We need the mount that holds the nose motor of a survey drone, 60 a year. All positions are from the shaft axis.

The motor's flat rear face is 56 mm across, with four M4 threads on a 30 mm circle. The shaft's retainer, 13 across, sits just inside that face and must stay reachable. The mount is fixed to four posts on an 82 mm circle, at 45° to the vertical, each with an M3 thread 6 mm deep. Their end faces lie level with the motor's rear face. The motor points forward between the posts, and mount and motor must come out together towards the rear.

Three 4 mm motor leads leave the rear face 24 mm below the axis and pass through in a rubber sleeve, 12 mm outside. Cooling air has to get past. Stay within 50 mm of the axis. Thrust reaches 80 N forward, torque 3 N·m, and the motor runs hot.

Thrust pulls the plate forward onto the posts, so the screws only keep it there. I put it behind them, where four screws free plate and motor together.

It is a flat part with round holes, so it is laser-cut from 3 mm 6061, which also spreads the motor's heat. Each motor screw carries 20 N about 26 mm inside the posts. On the 22 mm of metal between two large holes that is under 20 MPa. With M3 × 8 screws, 3 mm of plate leaves 5 mm in the thread.

The outline is a 70 mm square with 6 mm corners. The corners reach 47 mm out, enough to surround the post screws, while the flats stay at 35 mm and let air by. A 16 mm centre hole clears the retainer. Four 12 mm holes at 24 mm radius all suit the lead sleeve, so the plate fits any way round.

The part in build123d (millimetres):

```python
"""Nose firewall."""

from build123d import *

M3_CLEAR = 3.4
M4_CLEAR = 4.5
AXIS_Z = 324  # thrust line
FIREWALL = 3
FIREWALL_VENTS = 24
NOSE_BOLTS = 82
NOSE_PLATE = 70
LEAD_HOLE = 12
MOTORS = {  # bell diameter, bell height, propeller seat, 4 x M4 circle, stator teeth
    "lift": (86, 28, 31, 35, 24), "cruise": (64, 52, 60, 30, 12)}


def bolt_circle(d):
    return [(sx * d / 8 ** 0.5, sy * d / 8 ** 0.5) for sx in (-1, 1) for sy in (-1, 1)]


def motor_holes():
    """For a cruise motor's shaft, screws and leads. Its rear face all but closes the spare lead holes, so air goes round the plate."""
    with BuildSketch() as holes:
        with Locations((0, AXIS_Z)):
            Circle(8)
            with Locations(*bolt_circle(MOTORS["cruise"][3])):
                Circle(M4_CLEAR / 2)
            with PolarLocations(FIREWALL_VENTS, 4):
                Circle(LEAD_HOLE / 2)
    return holes.sketch


with BuildPart() as wall:
    with BuildSketch(Plane.YZ):
        with Locations((0, AXIS_Z)):
            RectangleRounded(NOSE_PLATE, NOSE_PLATE, 6)
            with Locations(*bolt_circle(NOSE_BOLTS)):
                Circle(M3_CLEAR / 2, mode=Mode.SUBTRACT)
        add(motor_holes(), mode=Mode.SUBTRACT)
    extrude(amount=FIREWALL / 2, both=True)

result = wall.part
```
